A robot's door turns 95 degrees about a fixed upright axle. This part joins its belt pulley, its arm and its bearings. Heights are from the pulley's underside.

- Bearings: two 6002 (15 × 32 × 9 mm) on the axle, flush with heights 0 and 50. A spacer of 20 mm diameter keeps their inner rings 32 mm apart.
- Pulley: 12 mm high, bore 40, with four M4 threads on a radius of 25.5 mm.
- Arm: 4 mm steel with its underside at 46, bore 40.3, and four matching clearance holes.
- Torque 3.4 N m from the motor, with a belt pull of 74 N; 6 N m and some 130 N when a hand pushes the unlocked door back, until a friction hub on the motor's pulley slips; door and arm weigh about 1.3 kg, some 135 mm off the axis. A pull on the locked door can tilt the arm with 30 N m.
- The bearings must not be strained by length tolerances.
- 3,000 a year.

Pulley, bearings and arm must share one axis, so a single turned piece in 6061-T6 centres them all. A spigot of 39.96 mm stands out at both ends, 12 mm into the pulley and 4 mm into the arm. Between them the body is 62 mm in diameter, wide enough for the screw circle.

Four screws pass from the arm right through the hub into the pulley and clamp the three as a stack. Even the 6 N m is only 59 N at each screw.

The lower seat is 31.98 mm and 9 mm deep: it grips its bearing and fixes the hub's height. The upper is 32.02 mm and 10 mm deep, so that bearing can slide by up to 1 mm and is not strained. The 30 N m from a pull on the locked door puts some 730 N on each bearing over their 41 mm spacing.

CAD program (build123d, mm):

```python
"""Door hub."""

from build123d import *

def swung(spot, angle):
    return tuple(Vector(*spot).rotate(Axis.Z, angle))[:2]


M4_CLEAR = 4.5
FAR = 400  # reach of cuts that go right through
ARM_T = 4
ARM_Z = 553
HUB_D, HUB_SPIGOT, HUB_PLAY, HUB_BORE, HUB_Z, HUB_SCREW_R = 62, 40, 0.04, 28, 507, 25.5
BEARING_D = 32
BEARING_W = 9
HUB_SEAT = BEARING_D - 0.02
FLOATING_SEAT, BEARING_FLOAT = BEARING_D + 0.02, 1  # G7: the upper bearing slides in the hub, and the lower one locates it
PULLEY_WIDE = 12
EDGE_BREAK = 0.5
UP = (Align.CENTER, Align.CENTER, Align.MIN)


def holes(places, d, deep=2 * FAR):
    with Locations(*places):
        Cylinder(d / 2, 2 * deep, mode=Mode.SUBTRACT)


def hub_screws():
    return [swung((HUB_SCREW_R, 0), 45 + 90 * k) for k in range(4)]


long = ARM_Z + ARM_T - HUB_Z
with BuildPart() as hub:
    Cylinder((HUB_SPIGOT - HUB_PLAY) / 2, long, align=UP)
    with Locations((0, 0, PULLEY_WIDE)):
        Cylinder(HUB_D / 2, ARM_Z - HUB_Z - PULLEY_WIDE, align=UP)
    holes([(0, 0)], HUB_BORE)
    holes([(0, 0, 0)], HUB_SEAT, BEARING_W)
    holes([(0, 0, long)], FLOATING_SEAT, BEARING_W + BEARING_FLOAT)
    chamfer(hub.edges().group_by(Axis.Z)[0] + hub.edges().group_by(Axis.Z)[-1], EDGE_BREAK)
    holes(hub_screws(), M4_CLEAR)

result = hub.part
```
